A fan wheel is needed to move hot air round an oven at up to 250 °C, drawing it in along its axis and throwing it out across a ring heater with an inner radius of 91.7 mm. It sits against the shoulder of an 8 mm shaft, on a 6 mm end with a flat that leaves 5 mm, and is clamped by an M6 nut. The oven's back wall is 6 mm behind that shoulder and the intake cover 30 mm before it; grease and steam pass through, and 60,000 a year are wanted.

Heat, grease and steam rule out plastic and plain steel, so the wheel is 0.8 mm stainless steel 430. At this volume a progressive die makes it in one piece. Two blade tips hold it to the strip while all eight blades are folded at once.

A 64 mm disc carries eight flat arms, 12 mm wide, out to a radius of 75 mm. Over the outer 33 mm, each arm's edge is folded up into a radial vane, 15.6 mm high overall. The folds start 10 mm outside the disc, so they do not distort it.

The wheel sweeps a radius of 76 mm, which leaves about 16 mm to the heater. The vanes end some 14 mm short of the intake cover. A D-shaped hole, 6.1 mm with 5.1 mm over the flat, carries the torque, so the nut only has to clamp.

The model, in CadQuery:

```python
"""Impeller."""

import math

import cadquery as cq

SHEET = 0.8
IMPELLER_R = 75
BLADES = 8
SHAFT_FLAT = 5


def d_shape(d, flat):
    y = flat - d / 2
    x = math.sqrt((d / 2) ** 2 - y**2)
    return cq.Workplane("XY").moveTo(-x, y).threePointArc((0, -d / 2), (x, y)).close()


# the blade's outer end is folded up along its edge, with an inside radius of SHEET
flange = (
    cq.Workplane("YZ", origin=(IMPELLER_R - 33, 0, 0))
    .moveTo(12, 0)
    .lineTo(0, 0)
    .tangentArcPoint((-2 * SHEET, 2 * SHEET))
    .line(0, 14)
    .line(SHEET, 0)
    .line(0, -14)
    .tangentArcPoint((SHEET, -SHEET))
    .lineTo(12, SHEET)
    .close()
    .extrude(33)
)
blade = cq.Workplane("XY").box(IMPELLER_R, 12, SHEET, centered=False).union(flange)

part = cq.Workplane("XY").circle(32).extrude(SHEET)
for i in range(BLADES):
    part = part.union(blade.rotate((0, 0, 0), (0, 0, 1), i * 360 / BLADES))

result = part.cut(d_shape(6.1, SHAFT_FLAT + 0.1).extrude(SHEET))
```
